Stacked 84 mm long, these sheets form the core that carries the magnets of an eight-pole servo rotor and passes their torque, 29 Nm at peak, to the shaft. The magnets are 18.8 mm wide, with flat backs that must lie 24 mm from the axis, and are glued on in eight rows at 45 degrees. The shaft's seat measures 30.02 mm and has a groove 4 mm wide, behind the middle of one row, with its floor 13.3 mm from the axis; the core has to go on warm, without force, and each row must keep its angle to the shaft for good. One million sheets are needed a year.

A million sheets a year, all alike, are stamped from 0.5 mm M400-50A strip with bonding varnish, which makes the stack one solid core.

The outside is a 53 mm circle with eight flats cut into it, 24 mm from the axis and 19 mm wide. What is left between the flats are ridges about 0.7 mm high. They place each magnet sideways with 0.1 mm to spare on either side, so no jig has to set the pole spacing.

The bore is 30.00 mm, a grip of 0.02 mm. At 150 °C it opens by about 0.05 mm and drops over the seat. A nose 3.95 mm wide runs in the shaft's groove and fixes the angle. At peak torque its side sees 29 Nm / 14.25 mm = 2,040 N over 1.37 × 84 mm, about 18 MPa, even if the grip gave nothing.

CAD program (CadQuery, mm):

```python
"""Rotor lamination. Eight flats for the magnets, with ridges between them."""

import cadquery as cq

STACK_FROM, STACK = 40, 84
STACK_TO = STACK_FROM + STACK
RESOLVER_AT = 154
CORE_SEAT_D = 30
CORE_GROOVE_W, CORE_GROOVE_DEPTH = 4, 1.7  # a nose in each lamination runs in it
RESOLVER_GROOVE_W, RESOLVER_GROOVE_DEPTH = 3, 1.2  # and one in the resolver's rotor in this
NOSE_PLAY, NOSE_CLEAR = 0.05, 0.2
POLES, CORE_FLAT, CORE_D = 8, 24, 53
MAGNET_W = 18.8
DISC_T = 4
NUT_D = 12
SHAFT_TO = 179
SHEET = 0.5
NOSE_GROOVES = [(CORE_GROOVE_W, CORE_SEAT_D / 2 - CORE_GROOVE_DEPTH, STACK_FROM, STACK_TO + DISC_T + 1),
                (RESOLVER_GROOVE_W, NUT_D / 2 - RESOLVER_GROOVE_DEPTH, RESOLVER_AT, SHAFT_TO + 1)]
MAGNET_SEAT_W = MAGNET_W + 0.2


def nosed_bore(bore, groove, depth):
    """A bore with a nose for that groove of the shaft."""
    width, floor = groove[:2]
    nose = (
        cq.Workplane("XY")
        .center(0, -floor - NOSE_CLEAR - width / 2)
        .rect(width - NOSE_PLAY, width)
        .extrude(depth)
    )
    return cq.Workplane("XY").circle(bore / 2).extrude(depth).cut(nose)


magnet_seats = (
    cq.Workplane("XY")
    .polarArray(CORE_FLAT + 5 / 2, 0, 360, POLES)
    .rect(5, MAGNET_SEAT_W)
    .extrude(SHEET)
)

lamination = (
    cq.Workplane("XY")
    .circle(CORE_D / 2)
    .extrude(SHEET)
    .cut(magnet_seats)
    .cut(nosed_bore(CORE_SEAT_D, NOSE_GROOVES[0], SHEET))
)

result = lamination
```
